- The front skin of a robot waitress's upper body, from belly to neck. It carries no trays.
- Datum: the torso's axis, with the waist at height 1,000.
- Meets a rear skin in the plane through the axis, and the head at 1,370.
- A 20 mm square steel bar comes out at each shoulder at 1,245, as far as x = ±148. The arm shells end near x = ±145 in round mouths about 68 mm across; no gap may show there.
- A tablet stands in front, its face centred 123 mm ahead at 1,222 and leaning back 7°. Two 12 mm legs at x = ±30 and a lead with a 7 mm plug, 14 mm below its centre, go square to that face to the frame inside.
- A 44 mm speaker sits behind the belly at 950.
- The skirt's top stands inside the lower edge without touching.
- Load: a 50 N bump.
- 300 a year.

A large, curved, painted skin at 300 a year suits vacuum-formed ABS, which needs only a simple one-sided mould. I split the body at its widest line, so that this half draws straight off forward. The wall is 2.8 mm.

At each shoulder a half collar, 57 mm across, runs out to x = ±151. It goes about 6 mm into the arm's mouth and hides the steel bar.

The lower edge dips to 911 in the middle and rises to 1,005 at the sides, so the belly ends in a rounded tip over the skirt. Shallow scoops under the ribs and ridges on the chest, 3.5 mm each, shape the figure.

After routing, the holes are drilled: two of 14 mm for the tablet's legs, with 1 mm of play all round, and one of 14 mm for its lead. At the speaker, 31 holes of 3 mm at 6.5 mm pitch let the voice out.

The part in build123d (millimetres):

```python
"""Torso front."""

import math
from functools import cache
from build123d import *

FRONT = -1
REAR = 1
SEAM = 0.18
TORSO_WALL = 2.8
STOP_BUTTON = (1261, 22, 26, 3, 36)
PANEL_PLAY = 0.5
WAIST_Z, LEAN = 1000, 6
BUST = [(880, 126, 116, 122, 2, 2), (920, 116, 104, 101, 2, 2), (960, 106, 96, 83, 2, 2), (1000, 100, 93, 71, 2, 2), (1035, 100, 91, 66, 2.05, 2.05), (1062, 106, 93, 66, 2.2, 2.1),
        (1105, 122, 101, 81, 2.4, 2.2), (1185, 138, 113, 101, 2.6, 2.3), (1240, 143, 101, 101, 2.5, 2.3), (1278, 140, 80, 92, 2.3, 2.2), (1300, 116, 66, 83, 2.1, 2.1),
        (1322, 74, 51, 70, 2, 2), (1345, 46, 39, 55, 2, 2), (1370, 39, 35, 47, 2, 2), (1386, 43, 50, 50, 2, 2), (1400, 52, 72, 57, 2, 2), (1425, 67, 84, 70, 2, 2),
        (1470, 85, 91, 87, 2.1, 2), (1515, 91, 95, 93, 2.1, 2)]
CROWN = 85
NECK_Z = 1370
RELIEF = [((48, 1056), (66, 1060), 23, -3.5), ((66, 1060), (80, 1071), 23, -3.5), ((27, 1105), (42, 1215), 26, 3.5)]
BELLY_EDGE = [(0, 911), (34, 918), (66, 939), (84, 964), (90, 990), (96, 1003), (108, 1005)]
BACK_EDGE = [(0, 1063), (44, 1061), (74, 1049), (87, 1028), (91, 1010), (92, 995)]
BOSS_D, BOSS_X = 57, 151  # collar inside each shoulder
GRILLE_Z, GRILLE_PITCH, GRILLE_HOLE, GRILLE_R = 950, 6.5, 3, 18
NECK_SCREW_Z = 1358
SCREEN_TILT = 13
SCREEN_AT = (0, -99, 1234)
SCREEN_BOSS_X = 30
SCREEN_BOSS_D = 12
SCREEN_LEAD = (0, -14)
SHOULDER = (188, 26, 1244)
UPPER = Pos(Z=WAIST_Z) * Rot(X=-LEAN) * Pos(Z=-WAIST_Z)
SCREEN = Pos(SCREEN_AT) * Rot(X=90 - SCREEN_TILT)
CUT = Mode.SUBTRACT


def sin(degrees):
    return math.sin(math.radians(degrees))


def cos(degrees):
    return math.cos(math.radians(degrees))


DOME = [(math.sqrt(1 - f * f), f) for f in (0.97, 0.9, 0.8, 0.65, 0.5, 0.35, 0.2, 0.1)]


def ease(t):
    t = min(max(t, 0), 1)
    return t * t * (3 - 2 * t)


def faired(rows, step):
    """Rows at even steps, on curves that pass through the given ones and never overshoot them."""
    spans = [math.hypot(b[0] - a[0], max(abs(v - u) for u, v in zip(a[1:5], b[1:5]))) for a, b in zip(rows, rows[1:])]
    rates = [[(v - u) / h for u, v in zip(a, b)] for a, b, h in zip(rows, rows[1:], spans)]
    slopes = [rates[0], *([2 * p * q / (p + q) if p * q > 0 else 0 for p, q in zip(a, b)] for a, b in zip(rates, rates[1:])), rates[-1]]
    count, out = round(sum(spans) / step), []
    for i in range(count + 1):
        s, k = i * sum(spans) / count, 0
        while k < len(spans) - 1 and s > spans[k]:
            s, k = s - spans[k], k + 1
        t, h = s / spans[k], spans[k]
        out.append([a + (b - a) * ease(t) + h * t * (1 - t) * (p * (1 - t) - q * t) for a, b, p, q in zip(rows[k], rows[k + 1], slopes[k], slopes[k + 1])])
    return out


def oval(angle, fullness):
    size = (abs(cos(angle)) ** fullness + abs(sin(angle)) ** fullness) ** (-1 / fullness)
    return cos(angle) * size, sin(angle) * size


def relief(angle, height):
    """How far the torso's scoops and ridges move its skin, at an angle from +x."""
    here, lifts = Vector(2 * abs((angle + 270) % 360 - 180), height), [0]  # 2 mm to the degree
    for (a0, h0), (a1, h1), width, lift in RELIEF:
        start, way = Vector(2 * a0, h0), Vector(2 * (a1 - a0), h1 - h0)
        along = min(max((here - start).dot(way) / way.dot(way), 0), 1)
        lifts.append(lift * ease(1 - (here - start - way * along).length / width))
    return min(lifts) + max(lifts)


def upright_rings(rows, low, high, step, count, side, lift=lambda angle, height: 0):
    """Level sections between two heights. Each starts opposite the side that is kept."""
    rings = []
    for height, half, front, back, full_front, full_back in faired(rows, step):
        if low <= height <= high:
            rings.append([])
            for angle in (360 * k / count - 90 * side for k in range(count)):
                u, v = oval(angle, full_back if sin(angle) > 0 else full_front)
                more = lift(angle, height)
                rings[-1].append(Vector((half + more) * u, ((back if v > 0 else front) + more) * v, height))
    return rings


def hull(rings, inset):
    """A smooth solid through the rings, with its whole skin set in by inset."""
    wires, count = [], len(rings[0])
    for i, ring in enumerate(rings):
        below, above = rings[max(i - 1, 0)], rings[min(i + 1, len(rings) - 1)]
        spots = [p - (ring[(k + 1) % count] - ring[k - 1]).cross(above[k] - below[k]).normalized() * inset for k, p in enumerate(ring)]
        if i in (0, len(rings) - 1):
            middle, normal = sum(spots, Vector()) / count, (ring[count // 3] - ring[0]).cross(ring[count // 2] - ring[0]).normalized()
            spots = [p - normal * (p - middle).dot(normal) for p in spots]
        wires.append(Wire([Edge.make_spline(spots[1:], parameters=list(range(count - 1))), Edge.make_line(spots[-1], spots[1])]))
    return Solid.make_loft(wires)


@cache
def bust_rings(side):
    top = BUST[-1]
    crown = [(top[0] + CROWN * rise, *(v * f for v in top[1:4]), *top[4:]) for rise, f in DOME]
    rings = upright_rings(BUST + crown, BUST[0][0], top[0] + CROWN, 8, 48, side, relief)
    return [*rings, [Vector(p.X / 4, p.Y / 4, top[0] + CROWN) for p in rings[-1]]]


@cache
def bust_body(side, inset, low, high):
    return hull([ring for ring in bust_rings(side) if low <= ring[0].Z <= high], inset)


@cache
def torso_body(side, inset):
    with BuildPart() as body:
        add(bust_body(side, inset, BUST[0][0], NECK_Z + 20))
        with Locations((0, 0, WAIST_Z + (SHOULDER[2] - WAIST_Z) / cos(LEAN))):
            Cylinder(BOSS_D / 2 - inset, 2 * BOSS_X + 30, rotation=(0, 90, 0))
    return body.part


def slab(side, start, low, high, half=300):
    """What lies beyond y = start on one side, between two heights."""
    return Solid.make_box(2 * half, 300, high - low, Plane((-half, side * start + min(side * 300, 0), low)))


def symmetric(half, closed=False):
    """A curve through points (x, z) and their mirror images."""
    others = [(-x, z) for x, z in reversed(half) if x]
    return Edge.make_spline(half + others, periodic=True) if closed else Edge.make_spline(others + half)


def cutout(half, to=None):
    """A face bounded by a symmetric curve: closed on itself, or run square to the height given."""
    if to is None:
        return Face(Wire([symmetric(half, closed=True)]))
    x, z = half[-1]
    return Face(Wire([symmetric(half), *Wire.make_polygon([(x, z), (x + 60, z), (x + 60, to), (-x - 60, to), (-x - 60, z), (-x, z)], close=False).edges()]))


def prism(face, side):
    """A face drawn in x and z, swept through the shell on that side."""
    return Solid.extrude(Plane.XZ.offset(side) * face, (0, side * 300, 0))


def on_skin(body, side, x, z):
    """The place on a body's skin at x and z, with its z axis pointing out."""
    point, normal = max(body.find_intersection_points(Axis((x, 0, z), (0, side, 0))), key=lambda hit: side * hit[0].Y)
    return Plane(point, x_dir=Vector(0, 0, 1).cross(normal), z_dir=normal).location


@cache
def on_torso(side, z, x=0):
    return on_skin(bust_body(side, 0, BUST[0][0], NECK_Z + 20), side, x, z)


def rod(place, d, half=12):
    """A drill's way through a wall."""
    return Solid.make_cylinder(d / 2, 2 * half, Plane(place).offset(-half))


def wall(outer, inner, keep):
    return (outer & keep) - inner


def torso_opening(side):
    return cutout(BELLY_EDGE if side == FRONT else BACK_EDGE, BUST[0][0])


def torso_box(side):
    """From y, from z, to z, half width."""
    return SEAM / 2, BELLY_EDGE[0 if side == FRONT else -1][1], NECK_Z - SEAM, BOSS_X


def grille():
    rows = range(-4, 5)
    spots = [(GRILLE_PITCH * (i + j % 2 / 2), GRILLE_PITCH * cos(30) * j) for i in rows for j in rows]
    return [on_torso(FRONT, GRILLE_Z) * Pos(x, y) for x, y in spots if math.hypot(x, y) <= GRILLE_R]


def torso_holes(side):
    if side == REAR:
        return [(on_torso(REAR, STOP_BUTTON[0]), STOP_BUTTON[1] + PANEL_PLAY), (Pos(on_torso(REAR, NECK_SCREW_Z).position) * Rot(X=-90), 8)]
    holes = [(place, GRILLE_HOLE) for place in grille()]
    for spot, d in (((SCREEN_BOSS_X, 0), SCREEN_BOSS_D + 2), ((-SCREEN_BOSS_X, 0), SCREEN_BOSS_D + 2), (SCREEN_LEAD, 14)):
        axis = Axis(UPPER.inverse() * SCREEN * Pos(spot))
        point = min((hit[0] for hit in bust_body(FRONT, 0, BUST[0][0], NECK_Z + 20).find_intersection_points(axis)), key=lambda p: p.Y)
        holes.append((Plane(point, z_dir=axis.direction).location, d))
    return holes


side = FRONT

with BuildPart() as half:
    add(wall(torso_body(side, 0), torso_body(side, TORSO_WALL), slab(side, *torso_box(side))))
    add(prism(torso_opening(side), side), mode=CUT)
    add([rod(place, d) for place, d in torso_holes(side)], mode=CUT)

result = half.part
```
